On the shaft of a servo motor, this pinion drives the base joint of a robot through an 84-tooth gear of module 2 at 114 mm centres, with 20 N m at most in both directions, in grease. From the motor's flange, the 22 mm shaft with its 6 mm key has a shoulder at 8 mm and ends at 50 mm with an M6 thread, the big gear's teeth lie between 27 and 47 mm, and the housing leaves a hole 82 mm across and 64 mm deep. Tolerances may close the centres by 0.14 mm and the gears must never jam, but the shop has no gear grinder; 300 are made a year.

Centres of 114 mm and module 2 leave 114 − 84 = 30 teeth, a pinion 64 mm over its tips. Its teeth are 26 mm wide and overlap the big gear at both ends. Tooth force is 20 / 0.03 = 670 N, and 670 / (20 × 2 × 0.36) gives 46 MPa at the root. That is low, so wear decides: 16MnCr5, hobbed and case hardened.

Without a grinder the flanks keep their hardening distortion. Each tooth is therefore cut 0.1 mm thin. With the mating gear cut the same, the pair has 0.2 mm of backlash, and closing centres take 2 × 0.14 × tan 20° = 0.1 mm of it.

A 38 mm hub reaches back to the shaft's shoulder. The whole pinion is 43 mm long on 42 mm of shaft, so a washer under the end screw clamps the pinion and not the shaft. The keyway is broached, and the bore is ground after hardening.

CAD program (build123d, mm):

```python
"""Pinion. z = 0 is its toothed end, 51 mm from the motor's flange, and z points toward that flange.

MOTOR_PAD_Z and PINION_Z are the heights of the flange and of this end in the robot.
"""

import math
from typing import NamedTuple
from build123d import *

UP = (0, 0, 1)
FRONT = (1, 0, 0)
FAR = (0, 1, 0)


def on(way, x=0, y=0, z=0):
    """A place whose own z axis points along way, out of a face."""
    return Location(Plane((x, y, z), x_dir=FAR if way[0] else FRONT, z_dir=way))


def polar(radius, angle):
    return radius * math.cos(math.radians(angle)), radius * math.sin(math.radians(angle))


LEAD_IN = 0.5


class Servo(NamedTuple):
    frame: float
    spigot: float
    spigot_h: float
    pcd: float
    screw: int
    flange: float
    stator: float
    brake: float
    cap: float
    shaft: float
    shaft_l: float
    key: float

    @property
    def length(self):
        return self.stator + self.brake + self.cap


SERVO_3KW = Servo(130, 110, 5, 145, 8, 14, 160, 35, 45, 22, 50, 6)
SERVO_2KW = SERVO_3KW._replace(stator=127)
SHAFT_COLLAR = 8  # from a servo's flange to the shoulder of its shaft
MOTOR_PAD_Z = 240
MODULE = 2
PINION_TEETH = 30
BACKLASH = 0.1
PINION_Z = 189
PINION_W = 26


class Turned(NamedTuple):
    start: float
    outside: list
    inside: list


PINION_OD = MODULE * (PINION_TEETH + 2)
PINION_L = MOTOR_PAD_Z - SHAFT_COLLAR - PINION_Z
PINION = Turned(0, [(PINION_OD, PINION_W), (38, PINION_L)], [(SERVO_2KW.shaft, PINION_L)])


def prism(at, shape, height, taper=0, mode=Mode.ADD):
    extrude(Plane(at) * shape, amount=height, taper=taper, mode=mode)


def stepped(start, steps, way):
    """(radius, z) along the steps, with the open corners chamfered. way: 1 outside, -1 inside."""
    points, z = [], start
    for k, (d, end) in enumerate(steps):
        r = d / 2
        opens = k == 0 or way * (d - steps[k - 1][0]) > 0
        closes = k == len(steps) - 1 or way * (d - steps[k + 1][0]) > 0
        points += [(r - way * LEAD_IN, z), (r, z + LEAD_IN)] if opens else [(r, z)]
        points += [(r, end - LEAD_IN), (r - way * LEAD_IN, end)] if closes else [(r, end)]
        z = end
    return points


def turn(piece):
    inside = stepped(piece.start, piece.inside, -1) or [(0, piece.start), (0, piece.outside[-1][1])]
    with BuildSketch(Plane.XZ) as half:
        Polygon(*stepped(piece.start, piece.outside, 1), *inside[::-1], align=None)
    revolve(half.sketch, Axis.Z)


def tooth_gaps(teeth):
    """The gaps of a spur gear with a 20 degree involute; a tooth stands on the u axis."""
    pitch, pressure = MODULE * teeth / 2, math.radians(20)
    base, root, tip = pitch * math.cos(pressure), pitch - 1.25 * MODULE, pitch + MODULE + 0.2

    def half_gap(r):
        roll = math.acos(min(base / r, 1))
        return math.degrees((math.pi * MODULE + 2 * BACKLASH) / (4 * pitch) - math.tan(pressure) + pressure + math.tan(roll) - roll)

    low = root + 0.3 * MODULE
    flank = [polar(r, half_gap(r)) for r in (low, pitch, tip)]
    floor = polar(root, half_gap(low) - math.degrees(0.22 * MODULE / root))
    with BuildSketch() as gap:
        with BuildLine():
            for side in (1, -1):
                ThreePointArc(*[(u, side * v) for u, v in flank])
                Line((floor[0], side * floor[1]), (flank[0][0], side * flank[0][1]))
            Line(floor, (floor[0], -floor[1]))
            Line(flank[2], (flank[2][0], -flank[2][1]))
        make_face()
    with BuildSketch() as gaps:
        with PolarLocations(0, teeth, start_angle=180 / teeth):
            add(gap.sketch)
    return gaps.sketch


def keyway(servo):
    """How far from the axis a hub's keyway reaches."""
    return servo.shaft / 2 + 0.4 * servo.key + 0.4


with BuildPart() as pinion:
    turn(PINION)
    prism(on(UP), tooth_gaps(PINION_TEETH), PINION_W, mode=Mode.SUBTRACT)
    Box(keyway(SERVO_2KW), SERVO_2KW.key, PINION_L, align=(Align.MIN, Align.CENTER, Align.MIN), mode=Mode.SUBTRACT)

result = pinion.part
```
